Film cameras of up to 1.5 kg stand on this part, on top of a drone. Positions in mm from the tilt pivot, x sideways, y ahead.
- It rests on two bars across the craft, their tops 9 above the pivot, with M3 threads at (±17.25, -17) and (±17.25, 52).
- The camera is held by one 1/4-20 screw from below. To balance the craft, the screw must slide from y -5 to y 40 and clamp anywhere between.
- Two rubber strips, 26 x 82 x 1, lie under the camera, centred at (±18, 17.5); nothing may stand up through them.
- The tray tilts up by 50 degrees over a battery whose top is 28 below the pivot, so it may reach no more than 40 behind the pivot.
- A hard landing multiplies the camera's weight by five.
- Outdoors; 500 a year. The shop cannot cut carbon.

A sliding camera screw and a flat seat make this a plain slotted plate, routed from phenolic laminate.

The slot is 6.6 mm wide for the 6.35 mm screw, and its end centres lie at -5 and 40 mm. It runs between the two bars, so nothing blocks the screw from below.

The plate is 68 mm wide and reaches from 26 mm behind the pivot to 61 mm ahead. That supports both rubber strips and all four screws. At 50 degrees up, its rear edge still clears the battery by about 14 mm.

Thickness is 3 mm. In a hard landing 74 N falls between bars 69 mm apart, about 1,280 N·mm. Across the slot 61 mm of width is left, which gives 14 MPa, well within the sheet's strength. The same thickness takes M3 countersinks from above, so the screw heads lie under the strips. The corners are rounded to 6 mm.

The model, in OpenSCAD:

```openscad
// Camera tray. x and y run from the tilt pivot; z = 0 is the underside, which rests on the bars 9 above the pivot.

$fn = 96;
eps = 0.01;

M3_CLEAR = 3.2;
M3_SINK = 6.8;  // countersink for ISO 10642 M3
TILT_T = 3;
TILT_PLAY = 0.25;  // gap on each side between the mount's fixed side plate and the one outside it that turns with the tray
BASE_BAR_L = 54;
BAR_HOLE_INSET = 13;
TRAY_BAR_YS = [-17, 52];
TRAY_W = 68;
TRAY_BACK = 26;
TRAY_FRONT = 61;
TRAY_T = 3;
TRAY_SLOT_W = 6.6;  // for 1/4-20 camera screws; the camera slides along it to trim the craft for its lens and tilt
TRAY_SLOT_YS = [-5, 40];
SIDES = [-1, 1];
UPRIGHT_X = BASE_BAR_L / 2 + TILT_T;  // the outer faces of the fixed side plates
FAN_X = UPRIGHT_X + TILT_PLAY + TILT_T;
TRAY_BAR_L = 2 * (FAN_X - TILT_T);
TRAY_SCREWS = [for (s = SIDES, y = TRAY_BAR_YS) [s * (TRAY_BAR_L / 2 - BAR_HOLE_INSET), y]];
TRAY_MIDDLE = (TRAY_FRONT - TRAY_BACK) / 2;

module rounded_rectangle(w, l, r) {
    offset(r = r)
        square([w - 2 * r, l - 2 * r], center = true);
}

// A through hole with a 90 degree countersink in the top face
module countersunk_hole() {
    sink_depth = (M3_SINK - M3_CLEAR) / 2;
    translate([0, 0, -eps])
        cylinder(h = TRAY_T + 2 * eps, d = M3_CLEAR);
    translate([0, 0, TRAY_T - sink_depth])
        cylinder(h = sink_depth + eps, r1 = M3_CLEAR / 2, r2 = M3_SINK / 2 + eps);
}

module tray() {
    difference() {
        linear_extrude(height = TRAY_T)
            difference() {
                translate([0, TRAY_MIDDLE])
                    rounded_rectangle(TRAY_W, TRAY_FRONT + TRAY_BACK, 6);
                hull()
                    for (y = TRAY_SLOT_YS)
                        translate([0, y])
                            circle(d = TRAY_SLOT_W);
            }
        for (p = TRAY_SCREWS)
            translate([p[0], p[1], 0])
                countersunk_hole();
    }
}

tray();
```
